Our alternator stands on two long feet. A slanted web joins each foot to the round barrel, and the web's rear end needs a brace across it, between foot and barrel. That brace is your part.

All sizes are from the shaft axis. The barrel is 628 mm across with an 8 mm wall. The foot's upper face lies 342 mm below the axis and reaches from 247 to 335 mm out; its bolts are 305 mm out. The web is 8 mm thick and leans inward by 30°. Its inner face runs from the foot, 247 mm out, to the barrel, 193 mm out and 248 mm down. Behind the web the foot runs on for 89.5 mm.

In a short circuit, 26 kN m acts on bolts 610 mm apart. With half of the 1,325 kg machine, a foot sees 49 kN; count on 25 kN for each brace. Sets may stand in open shelters. Yearly need: 1,000.

The brace has to bring 25 kN from a thin barrel down to a foot. A flat plate across the web's end does this, so I cut it from 10 mm S235, which welds to all three neighbours, and paint it with the frame.

Its lower edge covers the foot from 247 to 333 mm out. There 25 kN on 86 x 10 mm gives 29 MPa. The bolts sit 15 mm outside the middle of that edge, and the bending adds 25 kN x 15 / (10 x 86²/6) = 30 MPa. About 60 MPa is low for this steel.

The inner edge follows the web's slant. The upper edge is an arc of 314 mm radius that follows the barrel for about 230 mm, up to 54 mm below the axis. Up there the barrel's wall stands almost upright, so the load enters along the wall instead of denting it. The tip is left 3 mm wide, since a feather edge would burn away in welding.

The part in CadQuery (millimetres):

```python
"""Rear gusset."""

from math import cos, radians, sin, sqrt
import cadquery as cq

H = 355  # shaft height
BARREL_R = 314
FOOT_W = 88
FOOT_T = 13
FOOT_EDGE_Y = 335
GUSSET_T, GUSSET_TOP_Z, GUSSET_TIP, GUSSET_SETBACK = 10, -54, 3, 2
WEB_LEAN = 30


def polar(r, angle):
    return r * cos(radians(angle)), r * sin(radians(angle))


def chord(r, offset):
    """Half the chord of a circle at that offset from its centre."""
    return sqrt(r * r - offset * offset)


def web_line(y):
    """From y on the foot, leaning inward, to where it meets the barrel."""
    z, (dy, dz) = FOOT_T - H, polar(1, 90 + WEB_LEAN)
    along = -(y * dy + z * dz)
    reach = along - sqrt(along ** 2 - y * y - z * z + BARREL_R ** 2)
    return (y, z), (y + reach * dy, z + reach * dz)


heel, top = web_line(FOOT_EDGE_Y - FOOT_W)
tip = chord(BARREL_R, GUSSET_TOP_Z) + GUSSET_TIP
outline = [heel, (FOOT_EDGE_Y - GUSSET_SETBACK, heel[1]), (tip, GUSSET_TOP_Z), (top[0], GUSSET_TOP_Z), top]
barrel = cq.Workplane("XY").circle(BARREL_R).extrude(GUSSET_T / 2, both=True)

result = (
    cq.Workplane("XY")
    .polyline(outline)
    .close()
    .extrude(GUSSET_T / 2, both=True)
    .cut(barrel)
)
```
